The front end of a suction sleeve takes a screw from two sprung jaws and holds it before a turning bit. It wears, so it must unscrew and leave forwards.

Datum: the sleeve's front face.
- The sleeve is 12 mm across. Its socket is 10.23 mm for 7 mm, then M10 x 0.5, 17 mm deep in all.
- The bit's shank is 4.95 mm and its key ends at 160 mm. Air passes round it; allow 5 mm².
- A bronze bush, 7.54 x 12 mm, is pressed in from the rear to guide the bit. It has four flats, 6.4 mm across, for the air to pass.
- The M4 screw's head, 7 mm across and 4 mm high, must seal with its top at 162 mm.
- A fixed guide, 12.2 mm bore and 37 mm long, surrounds the part. The head waits 67 mm ahead of it, in a 9.5 mm throat. The part must already be guided when it arrives, then push the jaws apart.
- It presses on the work with up to 34 N.
- 12 a year.

The tube rubs on jaws, guide and screw heads, so it is turned from 42CrMo4, hardened and ground.

It reaches 168 mm. A pocket 7.4 mm across and 6 mm deep ends in the drill's cone, and the head seals on that cone at 162 mm. Behind it the 6 mm bore leaves 9 mm² round the shank. The narrowest place is at the bush, whose flats leave 5.8 mm² in the 7.5 mm seat.

The front is 9 mm across to enter the 9.5 mm throat, which leaves a 0.8 mm wall at the pocket. The first 90 mm are 12 mm across to fit the guide. When the mouth reaches the waiting head, this thick part already fills 26 mm of the guide. A taper 8.5 mm long joins the two diameters and spreads the jaws gently.

At the rear, a 10.2 mm pilot centres the tube and the M10 x 0.5 thread only holds it. The bush's seat is 7.5 mm. Flats 10 mm apart take a spanner, and nothing exceeds 12 mm, so the tube comes out forwards.

CAD program (build123d, mm):

```python
"""Tip tube. A wear part: unscrewed, it comes out through the jaws with its bush, and the bit after it."""

import math
from build123d import *

EDGE_BREAK = 0.3
POINT = math.tan(math.radians(31)) / 2  # length of a 118 degree drill point, per mm of diameter
SLEEVE_D = 12
TIP_D, TIP_BORE, TIP_L, TIP_GUIDED, TIP_RAMP = 9, 6, 168, 90, 8.5  # guided: as thick as the sleeve, and in the fixed guide when the screw is taken
HEAD_POCKET_D, HEAD_POCKET_L, TIP_NOSE = 7.4, 6, (8.4, 0.5)  # an M4 socket head seals on the pocket's cone, 2 ahead of the bit
TIP_THREAD = 10
TIP_SPIGOT = 16
TIP_PILOT_D = 10.2
TIP_PILOT_L = 6.5
TIP_RELIEF = (9.2, 1.3)
TIP_FLATS = (10, 2, 10)
GUIDE_D = 7.5
GUIDE_SEAT_L = 14


def facing(way, level, pattern, origin=Vector()):
    """Places on a face that looks along way and lies at level; the pattern is taken from origin."""
    k = "XYZ".index(way[1])
    u, v = (n for i, n in enumerate(origin) if i != k)
    normal = [float(way[0] + "1") if i == k else 0 for i in range(3)]
    return [Plane(origin=[a - u, b - v][:k] + [level] + [a - u, b - v][k:], z_dir=normal).location for a, b in pattern]


def round_tool(*corners):
    """A hole from its mouth down, by (diameter, depth) corners."""
    points = [(0, 0, 0), *((d / 2, 0, -depth) for d, depth in corners)]
    points += [(0, 0, points[-1][2])] if points[-1][0] else []
    return Solid.revolve(Face(Wire.make_polygon(points)), 360, Axis.Z)


def plain(d, depth):
    return round_tool((d, 0), (d, depth))


def drilled(d, depth):
    return round_tool((d, 0), (d, depth), (0, depth + POINT * d))


def holes(tool, way, level, pattern, origin=Vector()):
    with Locations(*facing(way, level, pattern, origin)):
        add(tool, mode=Mode.SUBTRACT)


def stepped(start, *steps):
    """Half section about X, from start through (diameter, end) steps."""
    points = [(start, 0)]
    for d, end in steps:
        points += [(points[-1][0], d / 2), (end, d / 2)]
    return Face(Wire.make_polygon([*points, (points[-1][0], 0)]))


def tapered(*corners):
    """Half section about X, through (diameter, place) corners."""
    return Face(Wire.make_polygon([(corners[0][1], 0), *((x, d / 2) for d, x in corners), (corners[-1][1], 0)]))


def rims(piece, *spots):
    """The round edges about X at each (x, diameter)."""
    circles = piece.edges().filter_by(GeomType.CIRCLE)
    return [e for e in circles for x, d in spots if (e.arc_center - Vector(x, 0, 0)).length < 1e-4 and abs(2 * e.radius - d) < 1e-4]


def spanner_flats(across_flats, start, end):
    with Locations(*[((start + end) / 2, side * (across_flats / 2 + 5), 0) for side in (-1, 1)]):
        Box(end - start, 10, 40, mode=Mode.SUBTRACT)


(neck, relief), (nose_d, nose_l) = TIP_RELIEF, TIP_NOSE
with BuildPart() as tube:
    revolve(stepped(-TIP_SPIGOT, (TIP_THREAD, -TIP_PILOT_L - relief), (neck, -TIP_PILOT_L), (TIP_PILOT_D, 0)), Axis.X)
    revolve(tapered((SLEEVE_D, 0), (SLEEVE_D, TIP_GUIDED), (TIP_D, TIP_GUIDED + TIP_RAMP), (TIP_D, TIP_L - nose_l), (nose_d, TIP_L)), Axis.X)
    holes(plain(TIP_BORE, TIP_SPIGOT + TIP_L), "+X", TIP_L, [(0, 0)])
    holes(drilled(HEAD_POCKET_D, HEAD_POCKET_L), "+X", TIP_L, [(0, 0)])
    holes(drilled(GUIDE_D, GUIDE_SEAT_L), "-X", -TIP_SPIGOT, [(0, 0)])
    chamfer(rims(tube, (-TIP_SPIGOT, TIP_THREAD), (-TIP_SPIGOT, GUIDE_D), (TIP_L, HEAD_POCKET_D)), EDGE_BREAK)
    chamfer(rims(tube, (0, SLEEVE_D)), 0.2)
    spanner_flats(*TIP_FLATS)

result = tube.part
```
